We have to tie an endless toothed belt to a moving carriage without cutting it. The belt is HTD 3M, 9 wide: 3 mm pitch, 1.18 thick between the teeth, teeth 1.25 high and about 2 wide.

The carriage gives a flat seat, on which the belt's smooth back lies. Two M2.5 threads are in that seat, 8 apart along the belt, and the belt's centre line runs 7.1 beside them. The returning strand's teeth are 14 above the seat, and screw heads must stay below them too. The piece has to go on from the side, between the strands.

The belt pulls with 78 N at most, in either direction, and must not creep over years of reversals. 1,200 a year, three to a machine.

Friction on a rubber belt would creep, so the teeth carry the load. Five grooves at 3 mm pitch share 78 N, about 16 N a tooth.

I mill the clamp from 6061 flat bar, 16 x 14.2 and 4.5 thick. The belt's bed is 1.18 deep, exactly the belt's web. The clamp therefore seats metal to metal beside the screws, and their tension doesn't squeeze the rubber. The grooves are 2.1 wide and go 1.25 deeper, which leaves 2.07 of metal over them.

The bed is open on the side away from the screws, so the clamp slides over an endless belt. With 2.5 mm cap heads it stands 7 high, half of the room under the other strand. Both screws pass through 2.9 mm holes beside the belt, not through it.

The model, in CadQuery:

```python
"""Belt clamp, drawn upside down: its seat lies on z = 0, and the screw heads bear on z = -4.5. The belt runs along x, with its teeth in the grooves."""

import cadquery as cq

CLEAR = {2: 2.4, 2.5: 2.9, 3: 3.4, 4: 4.5, 5: 5.5}
HTD_3M = (3, 0.8, 0.38, 1.25, 2)
BELT_PITCH, BELT_BACK, BELT_LAND, BELT_GROOVE_DEEP, BELT_GROOVE_W = HTD_3M
BELT_W = 9
CLAMP_L, CLAMP_T, CLAMP_SCREW, CLAMP_EDGE, CLAMP_TEETH = 16, 4.5, 4, 2.6, 5


def both(half):
    return (-half, half)


def block(x, y, z):
    return cq.Workplane("XY", origin=(x[0], y[0], z[0])).box(
        x[1] - x[0], y[1] - y[0], z[1] - z[0], centered=False
    )


edge, outer, web = CLAMP_EDGE - 0.6, CLAMP_EDGE + BELT_W, BELT_BACK + BELT_LAND
grooves = (
    cq.Workplane("XY", origin=(0, edge + BELT_W, 0))
    .rarray(BELT_PITCH, 1, CLAMP_TEETH, 1)
    .slot2D(2 * BELT_W, BELT_GROOVE_W + 0.1, 90)
    .extrude(-web - BELT_GROOVE_DEEP)
)
clamp = (
    block(both(CLAMP_L / 2), (-CLAMP_EDGE, outer), (-CLAMP_T, 0))
    .cut(block(both(CLAMP_L / 2), (edge - 0.3, outer), (-web, 0)))
    .cut(grooves)
    .copyWorkplane(cq.Workplane("XY"))
    .pushPoints([(x, 0) for x in both(CLAMP_SCREW)])
    .hole(CLEAR[2.5])
)

result = clamp
```
